At the end of each arm of a large drone, one part must join the arm tube, the motor and its speed controller. The origin is where the rotor's axis crosses the tube's; x points outward, z up.

- Tube: 40 mm outside, ends at x = 21, with a 4.1 mm hole in its side at x = -11 that fixes the rotor's tilt.
- Motor: foot on the plane z = 42, 4.5 mm holes at (±15, ±22.5).
- Controller: potted in place, about 130 x 50 mm and 18 mm high, open upward. Its leads come out of the tube's end.
- Lamp lens: 39.8 mm spigot, 10 mm long, entering from x = 45, with side screws at x = 38.5.
- Guard plate: below, on z = -34, holes at x = -23 and 5, y = 4.6.
- Peak lift 210 N, peak torque 8 N m.
- Must shed the controller's heat; 720 a year.

Barrel, clamp ears and controller tray all run along the tube, so one extruded 6061 section can hold them. At 720 a year a die saves milling most of the shape from solid.

The barrel is 46 mm outside with a 40.1 mm bore, from x = -48 to 45. The tube fills 69 mm of it, on both sides of the rotor's axis. The ears are slit 2.5 mm wide and drawn together by three M4 screws. A set screw at x = -11 enters the tube's hole.

The tray above is 137 x 58 mm outside with 2 mm walls, milled to a floor at z = 23.5. That leaves 3.45 mm over the bore, and a metal path for the heat. Four bosses joined to the side walls take the motor's M4 screws.

The lead port spans x = 21.5 to 34.5. It starts just beyond the tube's end and stops short of the lens spigot at 35.

The model, in build123d:

```python
"""Pod mount."""

import math
from build123d import *

PITCH = {2.5: 0.45, 3: 0.5, 4: 0.7, 5: 0.8, 6: 1}
CORE = {2.5: 2.05, 3: 2.5, 4: 3.3, 5: 4.2, 6: 5}
CLEAR = {2.5: 2.9, 3: 3.4, 4: 4.5, 5: 5.5, 6: 6.6}
RUN_OUT = 3  # pitches of drilled hole under a blind thread
TUBE_SEAT = 40.1
COLLAR_D = 46
LUG_W = 14
LUG_Z = -31
LUG_FILLET = 3.2
SLIT = 2.5
BARREL_X = (-48, 45)
POD_BOX_X, POD_BOX_W, POD_BOX_Z, POD_BOX_CHAMFER = -92, 58, (17, 42), 8
POD_WALL, POD_FLOOR_Z, POD_POCKET_R = 2, 23.5, 4.2
EAR_W, EAR_Z, EAR_SCREW_Z, EAR_SCREW_X = 16, -34, -29, (-37, -9, 19)
POD_SLOT_X, POD_SLOT, POD_HOLE_X, POD_HOLE_D = (-25, 22), (16, 6), (-11, 6), 4
LENS_SCREW_X = 38.5
WIRE_PORT_X, WIRE_PORT = 28, (13, 22)
MOTOR_SCREWS = [(x, y) for x in (15, -15) for y in (22.5, -22.5)]
MOTOR_BOSS_R, MOTOR_THREAD = 5, 11
GUARD_SCREWS, GUARD_THREAD = [(-23, 4.6), (5, 4.6)], 7


def seat(point, out):
    """A place on a face, with z pointing out of it."""
    return Location(Plane(point, z_dir=out))


HANG = (Align.CENTER, Align.CENTER, Align.MAX)


def bore(d, depth):
    """A hole down from each place of the piece that is being built."""
    Cylinder(d / 2, depth, align=HANG, mode=Mode.SUBTRACT)


def tapped(d, depth):
    bore(d, depth)
    bore(CORE[d], depth + RUN_OUT * PITCH[d])


def collar_section(x, lug_w=LUG_W, lug_z=LUG_Z):
    """A ring's outside with its clamp lug, across the arm at x."""
    with BuildSketch(Plane.YZ.offset(x)) as sketch:
        Circle(COLLAR_D / 2)
        Rectangle(lug_w, -lug_z, align=(Align.CENTER, Align.MAX))
        fillet(sketch.vertices().filter_by(lambda v: lug_z + 1 < v.Y < -1), LUG_FILLET)
    return sketch.sketch


def clamp_holes(xs, d, width, z):
    """Screw holes across a slit lug: clear on the -y side, tapped on the other."""
    with Locations(*[seat((x, -width / 2, z), (0, -1, 0)) for x in xs]):
        bore(CLEAR[d], width / 2)
        bore(d, width)


def pod_box_outline(z, inset=0.0):
    with BuildSketch(Plane.XY.offset(z)) as sketch:
        with Locations(((POD_BOX_X + BARREL_X[1]) / 2, 0)):
            Rectangle(BARREL_X[1] - POD_BOX_X, POD_BOX_W)
        chamfer(sketch.vertices(), POD_BOX_CHAMFER)
        if inset:
            offset(amount=-inset, kind=Kind.INTERSECTION)
            with Locations(*[(x, math.copysign(POD_BOX_W / 2, y)) for x, y in MOTOR_SCREWS]):  # bosses under the motor
                SlotOverall(POD_BOX_W - 2 * (MOTOR_SCREWS[0][1] - MOTOR_BOSS_R), 2 * MOTOR_BOSS_R, rotation=90, mode=Mode.SUBTRACT)
            fillet(sketch.vertices().filter_by(lambda v: abs(v.Y) > POD_BOX_W / 2 - inset - 0.1 or abs(v.X) > 40), POD_POCKET_R)
    return sketch.sketch


def pod_section():
    """The extrusion that the mount is cut from: barrel, ears and controller box."""
    with BuildSketch(Plane.YZ.offset(POD_BOX_X)) as sketch:
        add(Plane.YZ.to_local_coords(collar_section(0, EAR_W, EAR_Z)))
        with Locations((0, sum(POD_BOX_Z) / 2)):
            Rectangle(POD_BOX_W, POD_BOX_Z[1] - POD_BOX_Z[0])
    return sketch.sketch


with BuildPart() as mount:
    extrude(pod_section(), BARREL_X[1] - POD_BOX_X)
    with Locations((BARREL_X[0], 0, POD_BOX_Z[0])):
        Box(-POD_BOX_X, POD_BOX_W, -2 * EAR_Z, align=(Align.MAX, Align.CENTER, Align.MAX), mode=Mode.SUBTRACT)
    with BuildSketch(Plane.XY.offset(POD_BOX_Z[0])):
        Rectangle(-4 * POD_BOX_X, 2 * POD_BOX_W)
        add(pod_box_outline(0), mode=Mode.SUBTRACT)
    extrude(amount=POD_BOX_Z[1], mode=Mode.SUBTRACT)
    extrude(pod_box_outline(POD_FLOOR_Z, POD_WALL), POD_BOX_Z[1], mode=Mode.SUBTRACT)
    with Locations(seat((BARREL_X[1], 0, 0), (1, 0, 0))):
        bore(TUBE_SEAT, BARREL_X[1] - POD_BOX_X)
    Box(-2 * POD_BOX_X, SLIT, -EAR_Z, align=HANG, mode=Mode.SUBTRACT)
    with BuildSketch(Plane.XY.offset(POD_FLOOR_Z)):
        with Locations((WIRE_PORT_X, 0)):
            RectangleRounded(*WIRE_PORT, POD_POCKET_R)
    extrude(amount=-POD_FLOOR_Z, mode=Mode.SUBTRACT)
    with BuildSketch(Plane.XZ):
        with Locations(*[(x, 0) for x in POD_SLOT_X]):
            SlotOverall(*POD_SLOT, rotation=90)
        with Locations(*[(x, 0) for x in POD_HOLE_X]):
            Circle(POD_HOLE_D / 2)
        with Locations((LENS_SCREW_X, 0)):
            Circle(3 / 2)
    extrude(amount=COLLAR_D, both=True, mode=Mode.SUBTRACT)
    clamp_holes(EAR_SCREW_X, 4, EAR_W, EAR_SCREW_Z)
    with Locations(*[(x, y, POD_BOX_Z[1]) for x, y in MOTOR_SCREWS]):
        tapped(4, MOTOR_THREAD)
    with Locations(*[seat((x, y, EAR_Z), (0, 0, -1)) for x, y in GUARD_SCREWS]):
        tapped(3, GUARD_THREAD)

result = mount.part
```
